Design the cover for a laboratory crucible, 2,000 a year, to keep spatter in and dust out while fumes escape below 200 Pa. The datum is the crucible's rim plane: the rim is flat from 37 to 39 mm across, its edges are rounded to 0.5 mm, its bore is 36 mm, and its outside is 40 mm, within 1.5%, and straight for 23 mm below the rim. The cover must go on at any rotation, lie flat, not slide off, and be lifted hot by a hook or tong tip 4 mm thick; it may rise 22 mm above the rim and measure 52 mm across. It must be transparent, work at 900 °C after going in cold, resist nitric, hydrochloric and sulphuric fumes, add no metal to the sample, and survive a 20 N downward push at the middle of its top.

Transparency at 900 °C without metal points to clear fused quartz. A 46 × 2 mm tube, closed flat on the glass lathe, gives the top and a 6 mm skirt in one piece.

The skirt's 42 mm bore leaves 1 mm a side round the crucible. The inside corner is only 0.5 mm, squared with a graphite plug, so the flat reaches 41 mm and the lid lies flat wherever it shifts. At 11 g it lifts at 0.11 N over the 36 mm bore, about 110 Pa.

For the hook, a 2.5 mm rod is fused to a gathered foot 7.5 mm across and closed into an upright ring with a 5.5 mm hole. It sinks 1 mm into the foot, with a 0.5 mm blend at the seam, and tops out 13 mm above the rim. The 20 N push bends the ring to about 22 MPa, against a design strength of 48 MPa. One anneal follows all the flame work.

CAD program (build123d, mm):

```python
"""Lid. Loose cap whose skirt hangs outside the cup; the ring fused to its foot takes a hook or the tongs.

Z = 0 is the skirt's edge; the crucible's rim plane is at Z = 6, under the lid's flat.
"""

from build123d import *

LIP_R = 0.5  # fire-polished edges of rim and skirt
LID_D = 46
LID_H = 8
LID_WALL = 2
SHOULDER_R = 1.5
SEAT_R = LIP_R  # inside corner, as tight as the cup's lip, so the lid lies flat anywhere in its play
FOOT_D = 7.5  # gathered glass under the ring
FOOT_H = 1.5
FOOT_EDGE_R = 0.8
FOOT_ROOT_R = 0.6
ROD_D = 2.5
RING_R = 4  # to the middle of the rod
RING_SINK = 1  # melted into the foot
RING_BLEND_R = 0.5  # flame-smoothed seam between ring and foot
RING_Z = LID_H + FOOT_H - RING_SINK + RING_R + ROD_D / 2  # ring's centre over the skirt's edge
LID_OUTER = [
    (0, LID_H + FOOT_H, 0),
    (FOOT_D / 2, LID_H + FOOT_H, FOOT_EDGE_R),
    (FOOT_D / 2, LID_H, FOOT_ROOT_R),
    (LID_D / 2, LID_H, SHOULDER_R),
    (LID_D / 2, 0, LIP_R),
]
LID_INNER = [
    (0, LID_H - LID_WALL, 0),
    (LID_D / 2 - LID_WALL, LID_H - LID_WALL, SEAT_R),
    (LID_D / 2 - LID_WALL, 0, LIP_R),
]


def half_section(outer, inner):
    """The glass between an outer and an inner line, with its corners rounded."""
    corners = outer + inner[::-1]
    with BuildSketch(mode=Mode.PRIVATE) as section:
        Polygon(*[(r, z) for r, z, _ in corners], align=None)
        for r, z, rounding in corners:
            if rounding:
                fillet(section.vertices().sort_by_distance((r, z))[0], rounding)
    return section.sketch


with BuildPart() as lid:
    with BuildSketch(Plane.XZ):
        add(half_section(LID_OUTER, LID_INNER))
    revolve(axis=Axis.Z)
    with Locations((0, 0, RING_Z)):
        Torus(RING_R, ROD_D / 2, rotation=(90, 0, 0))
    fillet(lid.edges(Select.NEW), RING_BLEND_R)

result = lid.part
```
